- Keeps the inner rings of two ball bearings apart on a fixed axle, inside a turning spool.
- Axle: 25 mm across. From its shoulder to the near side of the circlip's groove is 17.7 mm, and each bearing is 7 mm wide.
- Bearing inner rings: 25 mm bore, 28.8 mm outside. The outer rings turn and must not be touched. They are pressed into the spool, against a shoulder that keeps them 3.7 mm apart.
- A rib in the spool, with a 28.6 mm bore, turns round the spacer.
- Load: light axial thrust from a spool that turns at 10 rpm. No torque.
- Dry room, five a year.

The length follows from the stack: 17.7 - 2 × 7 = 3.7 mm. The spool's shoulder keeps the outer rings just as far apart. If the spacer were longer, the circlip wouldn't reach its groove; if shorter, the inner rings could be pushed together and load the balls sideways.

That leaves the wall and the material. A bore of 25.2 mm slides over the axle without fitting tightly, since the bearings already do the centring. Outside I stop at 28 mm. That bears on most of the inner ring's face, stays off the outer ring and runs 0.3 mm clear of the spool's rib when centred. The loose bore lets it sit 0.1 mm off centre, which still leaves 0.2 mm.

Turned from aluminium tube, the ring gets flat, parallel end faces, which is what the bearings need from it. The thrust is too small to call for steel.

The model, in FreeCAD:

```python
"""Bearing spacer."""

import FreeCAD as App
import Part
from FreeCAD import Vector

BOWL_DEPTH = 31
LINE_Z = -40
DRUM_W = 8
SPOOL_FLANGE_T = 2
TEETH_W = 7
BELT_FLANGE_T = 1.2
BELT_Z = LINE_Z - DRUM_W / 2 - SPOOL_FLANGE_T - TEETH_W / 2
SPOOL_BOTTOM = BELT_Z - TEETH_W / 2 - BELT_FLANGE_T
MAIN_W = 7
AXLE_FLANGE_T = 5
AXLE_SHOULDER_H = 0.5
UPPER_BEARING_Z = -BOWL_DEPTH - AXLE_FLANGE_T - AXLE_SHOULDER_H - MAIN_W
SPACER_RING_D, SPACER_RING_BORE, SPACER_RING_L = 28, 25.2, UPPER_BEARING_Z - SPOOL_BOTTOM - MAIN_W

# Between the inner rings of the spool's bearings
part = Part.makeCylinder(SPACER_RING_D / 2, SPACER_RING_L)
part = part.cut(Part.makeCylinder(SPACER_RING_BORE / 2, SPACER_RING_L))

result = part
Part.show(result)
```
